A bath toy senses that it is in water by passing a tiny current between two contact points on its flank. Design the point; each toy has two, so we need 1,000,000 a year.

It goes in from inside the hull. Datum: the flat inner face of a plastic boss, 3.5 mm across, with a 1.65 mm hole through it. On the hole's axis, the hull's outer surface lies 2.54 mm from that face at one place and 2.85 mm at the other, and the same part must serve both. The surface slopes to that face by 39° at the first place and by 18° at the second. It must touch the water but give a child nothing to grip or scratch on, so let it stand out by less than 0.8 mm. Inside, there is 2 mm of free height. A 0.4 mm stranded wire is soldered to it there, and then the place is sealed with epoxy. Soap, chlorine, 15 kPa of water and small direct-current pulses act on it.

Soap, chlorine and current call for stainless steel, here 304. A pin with a head is what cold heading makes fastest from wire, with almost no scrap, and a million a year pays for the tools. Stainless takes solder badly, so the pin is nickel plated.

The shank is 1.5 mm across, which leaves 0.075 mm all round in the hole for epoxy. It is 3.1 mm long, so on its axis it stands 0.56 mm out of the thinner wall and 0.25 mm out of the thicker one. A 0.4 mm radius rounds the outer end, so there is no edge to scratch on.

The thinner wall sets this length, because it slopes away from the pin by 39°. Square to the hull, the pin's low side stands out 0.35 × sin 39° + 0.16 × cos 39° + 0.4 = 0.74 mm, where less than 0.8 mm is allowed. A 3.2 mm shank would stand out 0.82 mm there. At the thicker wall, the 0.25 mm on the axis is still enough to touch the water.

The head, 2.4 mm across and 0.6 mm thick, sits on the boss with a ring of plastic left around it for the epoxy. It sets the depth, keeps the pin from being drawn outward, and gives the wire a flat place to be soldered.

The model, in CadQuery:

```python
"""Electrode."""

import cadquery as cq

ELECTRODE_D, ELECTRODE_LENGTH, ELECTRODE_HEAD_D, ELECTRODE_HEAD_H = 1.5, 3.1, 2.4, 0.6

pin = (
    cq.Workplane("XY")
    .circle(ELECTRODE_D / 2)
    .extrude(ELECTRODE_LENGTH)
    .faces(">Z")
    .edges()
    .fillet(0.4)
)
head = (
    cq.Workplane("XY")
    .circle(ELECTRODE_HEAD_D / 2)
    .extrude(-ELECTRODE_HEAD_H)
    .faces("<Z")
    .edges()
    .chamfer(0.2)
)

result = pin.union(head)
```
